- Guides a press's hot head as a screw moves it towards or away from the arm, and takes the head's tipping moment when the arm is raised.
- Datum: top of the head's 10 mm load plate, which has a reamed 12 mm hole for this part.
- It slides in a 24 mm high block on the arm. The block's bottom is 8 mm above the datum with the screw up and 30.5 mm with it down.
- The block's bore is 14.3 mm over its lowest 4 mm and 16 mm above that, so that the head can tilt 2.7 degrees.
- It must also catch the head if the screw's own fastening is lost.
- Allow 15 Nm of bending at the datum.
- Greased, warm. 1,500 a year.

The pillar must slide through the block and still project above it at full travel, when the block's top is 54.5 mm above the load plate. I make it stand 62 mm above that plate, 14 mm in diameter, which leaves 0.3 mm of play in the short land.

A groove for an E-clip starts at 57.5 mm. The clip stays 3 mm clear of the block at the end of travel, which leaves room for the tilt, and catches the head if the screw lets go.

The lower end steps down to 12.04 mm over 10 mm, a press fit through the full load plate, with the shoulder resting on top. That step is the weak section: 15 Nm gives about 88 MPa, so free-cutting steel is enough. It is turned in one piece and zinc plated.

CAD program (OpenSCAD, mm):

```openscad
// Guide pillar.

$fn = 96;

FIT = 0.04;
CLIP = [12, 23, 1.3];
CLIP_LAND = 3;
LOAD_T = 10;
PILLAR_D = 14;
PILLAR_SEAT = 12;
ADJUST = 22.5;
THRUST_T = 8;
PILLAR_CLIP_GAP = 3;
BLOCK_H = 24;
CHAMFER = 0.5;
eps = 0.01;

SCREW_L = BLOCK_H + ADJUST;
PILLAR_CLIP_AT = THRUST_T + SCREW_L + PILLAR_CLIP_GAP;  // its clip would catch the head if the screw's own fastening were lost
PILLAR_L = round(PILLAR_CLIP_AT + CLIP[2] + CLIP_LAND);

module clip_groove(start, clip = CLIP) {
    width = clip[2] + 0.05;
    translate([0, 0, start])
        difference() {
            cylinder(h = width, r = PILLAR_D);
            translate([0, 0, -eps])
                cylinder(h = width + 2 * eps, d = clip[0]);
        }
}

module pillar() {
    r = PILLAR_D / 2;
    seat_r = (PILLAR_SEAT + FIT) / 2;
    rotate_extrude()
        polygon([
            [0, -LOAD_T],
            [seat_r - CHAMFER, -LOAD_T],
            [seat_r, -LOAD_T + CHAMFER],
            [seat_r, 0],
            [r, 0],
            [r, PILLAR_L - CHAMFER],
            [r - CHAMFER, PILLAR_L],
            [0, PILLAR_L]
        ]);
}

difference() {
    pillar();
    clip_groove(PILLAR_CLIP_AT);
}
```
